A brass worm on the motor's shaft drives this wheel, the first of three in a window cleaning robot's belt drive, at 220 rpm. It turns on a 3 mm steel pin between bosses 10.4 mm apart; from the first boss, the worm's axis crosses at 2.7 mm height and 13.3 mm from the pin (one start, right hand, module 0.7, 20 degrees, pitch diameter 8.4 mm), and the next gear, 20 teeth of module 1 at 25 degrees with a shift of -0.12, lies from 5.5 to 9.7 mm with its axis 15 mm away. The worm stage must reduce 26:1 and the next stage 2:1; that next gear takes 0.27 N m, or 0.55 at a stall, and 200,000 wheels a year run in grease.

Sliding on the worm rules here. Acetal slides well on brass, while glass fibres would wear the worm.

The 26 teeth are helical at the worm's lead angle of 4.8 degrees and can't be drawn straight out of a mould. They are moulded all the same: their ring in the mould runs on a bearing, and turns by 2.6 degrees as the 5 mm of teeth are pushed out. Hobbing would add an operation to 200,000 wheels a year, and would need a plain rim 3.2 mm thick, twice the boss's wall. The 10-tooth pinion is straight and comes finished from the mould, shifted by 0.12 against undercut.

The pinion is the weak place: 27 N on 4.2 mm of tooth gives 27 / (4.2 x 1 x 0.26) = 25 MPa, and 50 at a stall. I accept that for the sake of the worm.

The wheel is 10 mm long, with 0.2 mm of float a side, on a 3.2 mm bore. A recess 2.5 mm deep in its face evens the wall and keeps the gates off the boss.

CAD program (CadQuery, mm):

```python
"""Worm wheel. Its teeth are helical, right hand, at the worm's lead angle.

z = 0 is the wheel's toothed face, 0.2 above the first boss; the pinion points to +z.
"""

from math import acos, cos, degrees, pi, radians, sin, tan
import cadquery as cq

LEAD_IN = 0.4  # chamfer at the mouth of a bore that something is pressed or slid into
PIN_D = 3
MODULE, PRESSURE_ANGLE, BACKLASH, SHIFT = 1, 25, 0.14, 0.12
WORM_MODULE, WORM_ANGLE = 0.7, 20
WORM_TEETH = 26
PINION_TEETH = 10
WORM_D = 8.4
SECOND_Z = -25.3
SECOND_W = 4.2
FIRST_Z = -30.6
FIRST_W = 5


def lean(height, draft):
    """How far a drafted face moves in over a height."""
    return abs(height) * tan(radians(draft))


def turned(profile):
    """A profile of (radius, z) revolved about z."""
    return cq.Workplane("XZ").polyline(profile).close().revolve(360, (0, 0, 0), (0, 1, 0))


def teeth_sketch(teeth, shift, module=MODULE, angle=PRESSURE_ANGLE, z=0):
    """Involute teeth with fully rounded roots, one of them on the x axis."""
    pressure, pitch_r = radians(angle), module * teeth / 2
    base, root, tip = pitch_r * cos(pressure), pitch_r + module * (shift - 1.25), pitch_r + module * (shift + 1)
    half_tooth = (module * (pi / 2 + 2 * shift * tan(pressure)) - BACKLASH / 2) / 2 / pitch_r
    foot = base if base - root < module / 2 else root + 0.45 * module

    def point(radius, tooth, side):
        roll = acos(min(base / radius, 1))
        turn = 2 * pi * tooth / teeth + side * (half_tooth + tan(pressure) - pressure - tan(roll) + roll)
        return radius * cos(turn), radius * sin(turn)

    middle = (base + tip) / 2
    wheel = cq.Workplane("XY", origin=(0, 0, z)).moveTo(*point(foot, -1, 1))
    for k in range(teeth):
        wheel = wheel.threePointArc(point(root, k - 0.5, 0), point(foot, k, -1))
        if foot < base:
            wheel = wheel.lineTo(*point(base, k, -1))
        wheel = (
            wheel.threePointArc(point(middle, k, -1), point(tip, k, -1))
            .lineTo(*point(tip, k, 1))
            .threePointArc(point(middle, k, 1), point(base, k, 1))
        )
        if foot < base:
            wheel = wheel.lineTo(*point(foot, k, 1))
    return wheel.close()


def spur(teeth, shift, z0, z1):
    return teeth_sketch(teeth, shift, z=z0).extrude(z1 - z0)


def pin_bore(length):
    r = PIN_D / 2 + 0.1
    return turned([(0, 0), (r, 0), (r, length - LEAD_IN), (r + lean(LEAD_IN, 40), length), (0, length)])


teeth, length = teeth_sketch(WORM_TEETH, 0, WORM_MODULE, WORM_ANGLE).val(), SECOND_Z + SECOND_W + 0.5 - FIRST_Z
twist = degrees(FIRST_W / (WORM_D * WORM_TEETH))  # from the middle to each face
bottom = teeth.rotate((0, 0, 0), (0, 0, 1), -twist)
top = teeth.rotate((0, 0, 0), (0, 0, 1), twist).translate((0, 0, FIRST_W))

result = (
    cq.Workplane(obj=cq.Solid.makeLoft([bottom, top], True))
    .union(spur(PINION_TEETH, SHIFT, FIRST_W, length))
    .cut(turned([(3.2, 0), (6.6, 0), (6.5, FIRST_W / 2), (3.3, FIRST_W / 2)]))
    .cut(pin_bore(length))
)
```
